Design the top plate of a three-finger gripper, 200 a year, for dry rooms up to 40 °C. Its underside is the datum, with the centre as origin. A 36 mm square air cylinder hangs there by M5 threads, 10 mm deep, at (12.75, 12.75) and (-12.75, -12.75). Its 4.2 mm sensor grooves are centred at (6, -16) and (-6, 16). Three 6.35 mm posts at radius 25 mm and 90°, 210° and 330° end 5 mm above the datum, with 118° cones to 4.4 mm and M4 threads. On the same rays, finger hinges lie at radius 36 mm, 4 mm up. Each finger has a tongue 12.4 mm wide, turning 45° on a 4 mm steel sleeve clamped by an M3 screw. The cylinder pulls with 141 N and pushes with 188 N, shared by the hinges.

Cylinder, posts and hinges meet in one plate, so I print it solid in PLA and cut the working holes afterwards in one jig. It is 8 mm thick: 5 mm for the post seats and 3 mm for countersunk M4 heads.

Three arms, 25 mm wide, end in forks. Small pads narrow each 14 mm fork to 13 mm, which leaves the tongue 0.3 mm a side and keeps rubbing near the pin. The near cheek is bored 4.1 mm for the sleeve. The far one takes a brass insert from inside, so the screw clamps metal and does not close the fork.

A diagonal bridge, 12 mm wide and full thickness, carries the two M5 screws between pockets 4 mm deep. Two 3.8 mm pegs enter the cylinder's grooves. They place it for its screws, yet leave 0.2 mm each way for aligning it to the posts.

The part in CadQuery (millimetres):

```python
"""Palm."""

import math
import cadquery as cq

ARMS = (90, 210, 330)  # directions of the fingers
PLATE_T = 8  # thickness
EYE_R = PLATE_T / 2  # round ends of the arms
ARM_W = 25  # over the cheeks of a fork: a pivot screw ends just inside the far one
PAD_GAP = 13  # between the thrust pads inside a fork: 0.3 of play a side
HINGE_R = 36  # finger hinges from the centre line
LEAD_IN = 0.4  # chamfer on bores, seats and pegs
EDGE_R = 0.8  # rounded edges
M4_CLOSE = 4.2  # above a post's end
M3_CLEAR, M4_CLEAR, M5_CLEAR = 3.4, 4.5, 5.5
SINK_D = 9  # 90 degree countersink: a DIN 7991 M4 head lies 0.2 under the face
DRILL_POINT = 118
PIVOT_HOLE = 4.1  # near cheek, on the sleeve
INSERT_D = 4
INSERT_DEPTH = 5
POST_R = 25  # circle of the posts
POST_SEAT_D = 6.4  # drilled close, so that the seats' walls take the posts' bending
PALM_SEAT = 5
POST_NOSE_D = 4.4  # the ends are coned like the drilled floors of their seats: they centre there, and bear on 16 mm2
PALM_FLAT = 25  # centre to the three long sides
PALM_FORK = 14
PALM_FORK_R = 30.5  # centre to the bottom of a fork
POCKET_AF = 40
POCKET_DEPTH = 4
BRIDGE_W = 12
PEG_D, PEG_L = 3.8, 2  # two pegs under the palm enter sensor grooves: they place the cylinder, and leave it room to be aligned to the posts
CYL_SIDE = 36
CYL_HOLES = 25.5  # square on whose diagonal the fixing holes lie
GROOVE_AT = 6
GROOVE_SUNK = 2
FIXINGS = [(side * CYL_HOLES / 2, side * CYL_HOLES / 2) for side in (-1, 1)]
PEGS = [(side * GROOVE_AT, -side * (CYL_SIDE / 2 - GROOVE_SUNK)) for side in (-1, 1)]


def polar(r, angle):
    return r * math.cos(math.radians(angle)), r * math.sin(math.radians(angle))


def point_length(d):
    """Of a drill."""
    return d / 2 / math.tan(math.radians(DRILL_POINT / 2))


def bore_tool(d, length, lead=LEAD_IN):
    """A through hole along z, centred on the origin, with a lead-in at both mouths."""
    r, h = d / 2, length / 2
    return (
        cq.Workplane("XZ")
        .polyline([(0, -h), (r + lead, -h), (r, lead - h), (r, h - lead), (r + lead, h), (0, h)])
        .close()
        .revolve(360, (0, 0, 0), (0, 1, 0))
    )


def fork_tool():
    """The pivot hole of a fork, along y: the +y cheek takes the sleeve, the -y cheek the insert and the screw's tip."""
    end = ARM_W / 2
    insert_end = PAD_GAP / 2 + INSERT_DEPTH
    return (
        cq.Workplane("XY")
        .polyline([
            (0, -end),
            (M3_CLEAR / 2, -end),
            (M3_CLEAR / 2, -insert_end),
            (INSERT_D / 2, -insert_end),
            (INSERT_D / 2, 0),
            (PIVOT_HOLE / 2, 0),
            (PIVOT_HOLE / 2, end - LEAD_IN),
            (PIVOT_HOLE / 2 + LEAD_IN, end),
            (0, end),
        ])
        .close()
        .revolve(360, (0, 0, 0), (0, 1, 0))
    )


def thrust_pads(fork):
    """Two pads on the inner faces of a fork, about y; their sloping rims lead the tongue in."""
    height = (fork - PAD_GAP) / 2
    r = EYE_R - LEAD_IN
    pad = (
        cq.Workplane("XY")
        .polyline([(0, PAD_GAP / 2), (r - height, PAD_GAP / 2), (r, fork / 2), (0, fork / 2)])
        .close()
        .revolve(360, (0, 0, 0), (0, 1, 0))
    )
    return pad.union(pad.mirror("XZ"))


def seat_wall(depth):
    """How deep a post's seat has its full diameter."""
    return depth - point_length(POST_SEAT_D - POST_NOSE_D)


def seat_tool(depth):
    """A post's seat, up from z = 0."""
    r, wall = POST_SEAT_D / 2, seat_wall(depth)
    return (
        cq.Workplane("XZ")
        .polyline([(0, 0), (r + LEAD_IN, 0), (r, LEAD_IN), (r, wall), (0, wall + point_length(POST_SEAT_D))])
        .close()
        .revolve(360, (0, 0, 0), (0, 1, 0))
    )


def arm_tool(pin_r, width):
    """One arm, along x, with its round end."""
    return (
        cq.Workplane("XZ")
        .moveTo(0, 0)
        .lineTo(pin_r, 0)
        .threePointArc((pin_r + EYE_R, EYE_R), (pin_r, PLATE_T))
        .lineTo(0, PLATE_T)
        .close()
        .extrude(width / 2, both=True)
    )


def hub_outline(flat, width):
    """Corners of a three-sided plate whose sides run into the arms."""
    reach = 2 * flat - width / 2 * math.tan(math.radians(60))
    half = math.degrees(math.atan2(width / 2, reach))
    return [polar(math.hypot(reach, width / 2), arm + side * half) for arm in ARMS for side in (-1, 1)]


def on_arm(tool, arm):
    """Turn a tool made along x to the direction of an arm."""
    return tool.rotate((0, 0, 0), (0, 0, 1), arm)


POSTS = [polar(POST_R, arm) for arm in ARMS]

palm = cq.Workplane("XY").polyline(hub_outline(PALM_FLAT, ARM_W)).close().extrude(PLATE_T)
for arm in ARMS:
    palm = palm.union(on_arm(arm_tool(HINGE_R, ARM_W), arm))
palm = palm.faces("%PLANE and (not |Z)").edges("not |Z").fillet(EDGE_R)

fork = (
    cq.Workplane("XY")
    .box(PLATE_T * 2, PALM_FORK, PLATE_T, centered=(False, True, False))
    .translate((PALM_FORK_R, 0, 0))
)
pads = thrust_pads(PALM_FORK).translate((HINGE_R, 0, EYE_R))
pivot = fork_tool().translate((HINGE_R, 0, EYE_R))
for arm in ARMS:
    palm = palm.cut(on_arm(fork, arm)).union(on_arm(pads, arm)).cut(on_arm(pivot, arm))

# two pockets beside the bridge that carries the cylinder
top = cq.Workplane("XY", origin=(0, 0, PLATE_T))
bridge = (
    cq.Workplane("XY", origin=(0, 0, PLATE_T))
    .rect(2 * POCKET_AF, BRIDGE_W)
    .extrude(-POCKET_DEPTH)
    .rotate((0, 0, 0), (0, 0, 1), 45)
)
pockets = (
    cq.Workplane("XY", origin=(0, 0, PLATE_T))
    .polygon(6, POCKET_AF / math.cos(math.radians(30)))
    .extrude(-POCKET_DEPTH)
    .cut(bridge)
)
palm = palm.cut(pockets)

palm = palm.copyWorkplane(top).pushPoints([(0, 0)]).hole(M4_CLEAR)
for x, y in FIXINGS:
    palm = palm.cut(bore_tool(M5_CLEAR, PLATE_T).translate((x, y, EYE_R)))
palm = palm.copyWorkplane(top).pushPoints(POSTS).cskHole(M4_CLOSE, SINK_D, 90)
for x, y in POSTS:
    palm = palm.cut(seat_tool(PALM_SEAT).translate((x, y, 0)))

pegs = cq.Workplane("XY").pushPoints(PEGS).circle(PEG_D / 2).extrude(-PEG_L)
palm = palm.union(pegs).edges("<Z").chamfer(LEAD_IN)

result = palm
```
